The shaft links an air piston to the lug that drives a slit valve. Datum: front face of the piston's hub, valve shut; x runs towards the lug. Stroke: +42 mm.

- Hub: 10 mm bore, 13 mm long. The piston must float slightly, sealed by a 7.5 × 1.5 mm O-ring.
- Nut in front of the hub: M8, 14 mm deep.
- Lock pin, fixed at x 68: 8 mm wide, reaching to 4.2 mm from the axis. It must drop in when the valve is open and otherwise ride on the shaft.
- Gland: 12 mm bore with O-ring, x 76 to 95.5. The shaft enters it lug end first.
- M8 lock nut at x 109 to 113, then the lug's thread, 14 mm deep.

To set the gate, a fitter turns the shaft with a spanner between gland and lock nut. Air at 6 bar pulls with 1,220 N and pushes with 1,285 N. Greased, 5 to 60 °C, round the clock. 400 a year.

A sliding seal, a bronze gland and a lock pin all work on this surface, so I chose 17-4PH, turned and then ground to 11.96 mm.

The piston sits on a 9.8 mm journal, 13.1 mm long. That gives it 0.2 mm of play across and 0.1 mm along, enough to follow its bore. The O-ring lies in a 7.6 mm groove.

The catch is a groove 9 mm wide and 8 mm in diameter, centred at x 26, so it stands under the pin after 42 mm. It runs all the way round, because the shaft may be set at any angle. Even when open it ends 3.5 mm before the gland and never crosses the seal.

Two flats, 9 mm apart, take the spanner. Just before them the shaft tapers to 11 mm, so it enters the gland without cutting the O-ring.

Both ends carry M8 threads with 6.2 mm reliefs. These are the weakest sections: 1,285 N / 30 mm² is 43 MPa.

The part in build123d (millimetres):

```python
"""Piston shaft, built along z towards the lug. Its front end, z = 0, lies at the brief's x = -12.

The places among the constants (HUB_X0, SHAFT_X, OPEN_LOCK_X and so on) count from the brief's x = -26.
"""

from build123d import *

STROKE = 42  # clears a slit of 32 x 222
PLAY = 0.04
LEAD_L = 1.7
RING_W = 2
CAP_L = 24
PISTON_L = 18
FRONT_CHANNEL = 2
REAR_CHANNEL = 3
HUB_X0 = CAP_L + FRONT_CHANNEL
HUB_X1 = CAP_L + PISTON_L - REAR_CHANNEL
SHAFT_D, SHAFT_X, FLATS_X, STUD_X, STUD_L, NECK_D, NECK_W = 12, 14, 123.5, 130, 20, 6.2, 2.65
JOURNAL_D, JOURNAL_PLAY, JOURNAL_GROOVE_D, JOURNAL_GROOVE_X, FLATS_D, FLATS_AF = 9.8, 0.1, 7.6, 32, 11, 9
CATCH_D = 8
CATCH_W = 9
OPEN_LOCK_X = 94
SHAFT_R = (SHAFT_D - PLAY) / 2
SHAFT_L = STUD_X + STUD_L - SHAFT_X
CATCH_X = OPEN_LOCK_X - STROKE - CATCH_W / 2
ON_BASE = (Align.CENTER, Align.CENTER, Align.MIN)


def turned(*section):
    with BuildPart(mode=Mode.PRIVATE) as part:
        with BuildSketch(Plane.XZ):
            Polygon(*section, align=None)
        revolve(axis=Axis.Z)
    return part.part


def groove(d, z, width):
    add(turned((d / 2, z), (d, z), (d, z + width), (d / 2, z + width)), mode=Mode.SUBTRACT)


journal, run, flats, stud = (x - SHAFT_X for x in (HUB_X0, HUB_X1 + JOURNAL_PLAY, FLATS_X, STUD_X))
with BuildPart() as shaft:
    Cylinder(8 / 2, SHAFT_L, align=ON_BASE)
    chamfer(shaft.edges().filter_by(GeomType.CIRCLE), 1)
    add(turned((0, journal), (JOURNAL_D / 2, journal), (JOURNAL_D / 2, run), (SHAFT_R, run), (SHAFT_R, flats - LEAD_L),
               (FLATS_D / 2, flats), (FLATS_D / 2, stud), (0, stud)))
    groove(NECK_D, journal - NECK_W, NECK_W)
    groove(JOURNAL_GROOVE_D, JOURNAL_GROOVE_X - SHAFT_X, RING_W)
    groove(CATCH_D, CATCH_X - SHAFT_X, CATCH_W)
    groove(NECK_D, stud, NECK_W)
    with Locations((0, 0, flats)), GridLocations(0, FLATS_AF + SHAFT_D, 1, 2):
        Box(SHAFT_D, SHAFT_D, STUD_L, align=ON_BASE, mode=Mode.SUBTRACT)

result = shaft.part
```
